The outer sleeve of a folding antenna protects a wire coil and is what the user pushes to aim it. It is glued over a plastic spigot, 7.4 mm at the root and 6 mm long with 0.6 degrees of taper, which rises from a 9.3 mm round knuckle. From the spigot's root, the coil reaches 24.4 mm up and is 4.8 mm across. The antenna's length limit leaves 83 mm above that root. Knocks of 5 N at the tip should bend the sleeve before they harm the hinge below, and dew must stay off the coil. The need is 5,000 a year, from a mould without collapsing cores.

A rigid tube would pass every knock on to the hinge, so the cover is soft TPU. It is estimated to bend over at about 5 N, to be confirmed on samples.

It is 68.3 mm long, within the limit and well past the coil, which gives the fingers a longer lever. The outside blends from 9.5 mm at the mouth to 7.8 mm at 26 mm up and ends in a closed dome. Two shallow grooves, 0.25 mm deep, ring it near the tip.

The mould splits along the axis, and one long core leaves through the mouth. The bore therefore only ever narrows: a 7.5 mm socket with 0.05 mm a side for glue, then 6.2 mm tapering to 5.1 mm. This clears the coil by about 0.5 mm a side and leaves walls of roughly 1 to 1.5 mm. The tip is 1.4 mm thick, and the gate sits there, so the melt flows evenly down round the core.

CAD program (CadQuery, mm):

```python
"""Cover."""

from math import radians, sqrt, tan
import cadquery as cq

DRAFT = 0.6  # degrees, on the socket only, to match the spigot
SLOPE = tan(radians(DRAFT))
SPIGOT_D = 7.4
SPIGOT_L = 6
COVER_L, COVER_BASE_D, COVER_D, COVER_BLEND, GROOVES, GROOVE_R, GROOVE_DEPTH = 68.3, 9.5, 7.8, 26, (57.3, 58.9), 0.45, 0.25
COVER_BORE, COVER_TOP_BORE, COVER_TIP_T, GLUE_GAP = 6.2, 5.1, 1.4, 0.05


def cover_bore():
    socket, crown = SPIGOT_D / 2 + GLUE_GAP, COVER_L - COVER_TIP_T
    top_r = COVER_TOP_BORE / 2
    return (
        cq.Workplane("XZ")
        .moveTo(0, crown)
        .lineTo(0, 0)
        .lineTo(socket, 0)
        .lineTo(socket - SPIGOT_L * SLOPE, SPIGOT_L)
        .lineTo(COVER_BORE / 2, SPIGOT_L + 2)
        .lineTo(top_r, crown - top_r)
        .threePointArc((top_r * sqrt(0.5), crown - top_r + top_r * sqrt(0.5)), (0, crown))
        .close()
        .revolve(360, (0, 0, 0), (0, 1, 0))
    )


cover = (
    cq.Workplane("XZ")
    .moveTo(COVER_BASE_D / 2, 0)
    .spline([(COVER_D / 2, COVER_BLEND)], tangents=[(0, 1), (0, 1)], includeCurrent=True)
    .lineTo(COVER_D / 2, COVER_L - COVER_D / 2)
    .tangentArcPoint((0, COVER_L), relative=False)
    .lineTo(0, 0)
    .close()
    .revolve(360, (0, 0, 0), (0, 1, 0))
)

grooves = (
    cq.Workplane("XZ")
    .pushPoints([(COVER_D / 2 + GROOVE_R - GROOVE_DEPTH, z) for z in GROOVES])
    .circle(GROOVE_R)
    .revolve(360, (0, 0, 0), (0, 1, 0))
)

result = cover.cut(grooves).cut(cover_bore())
```
